An ultrasonic module on a toy-sized robot car is held against a front plate, and this part presses on it from behind. Datum: the module's centre.

- Two M3 screws at ±26 mm join it to the front plate, which is 62 x 26 mm. There are no spacers on the screws.
- The part bears on chips standing 1.6 mm off the module's back. The outer ones end 18 mm from the centre.
- The module's pin header, 10.2 mm wide, stands 2.5 mm off the back and begins 7.2 mm above the centre. Jumper sockets push on from above.
- Each screw is tightened to about 50 N, and the grip must last through vibration.
- The module must come out with a screwdriver and a spanner.
- 3,000 a year.

With no spacers, the part itself has to be the spring that holds the module. I laser-cut it from 3 mm acrylic to the front plate's outline, 62 x 26 mm with 12 mm corners, so the two edges line up.

The header is taller than the chips and would hold the plate off them. A notch 15 mm wide and 7 mm deep in the top edge clears it and lets the jumper sockets in.

The notch leaves 19 mm of height at the middle, the weakest section. Each screw pulls 8 mm outside the outer chips: 50 x 8 = 400 N mm, and 400 / (19 x 3² / 6) = 14 MPa. Acrylic can hold that for long, but not much more, so the nuts must be set lightly: 50 N on an M3 thread takes about 0.2 x 3 x 50 = 30 N mm, or 0.03 N m. Nuts as light as that shake loose, so each gets a drop of low-strength cyanoacrylate thread lock, the kind that doesn't craze acrylic and still yields to a spanner. The screw holes are 3.4 mm.

The notch's two inner corners lie in that weakest section. Left sharp, they would raise its stress several times, and the plate would crack from them. So I round them to 3 mm, which takes away most of that rise and still clears the header by 1 mm.

The part in build123d (millimetres):

```python
"""Back plate, lying flat: +Y is up on the car, and the module's centre lies over the origin."""

from build123d import *

M3_CUT = 3.4
ACRYLIC_T = 3
HEAD_W, HEAD_H, HEAD_R = 62, 26, 12
HEAD_SCREW_PITCH = 52
NOTCH_W, NOTCH_DEPTH = 15, 7
NOTCH_R = 3  # the plate would crack from sharp inner corners

with BuildPart() as plate:
    with BuildSketch():
        RectangleRounded(HEAD_W, HEAD_H, HEAD_R)
        with Locations((0, HEAD_H / 2)):
            RectangleRounded(NOTCH_W, 2 * NOTCH_DEPTH, NOTCH_R, mode=Mode.SUBTRACT)  # for the header
    extrude(amount=ACRYLIC_T)
    with GridLocations(HEAD_SCREW_PITCH, 0, 2, 1):
        Hole(M3_CUT / 2)

result = plate.part
```
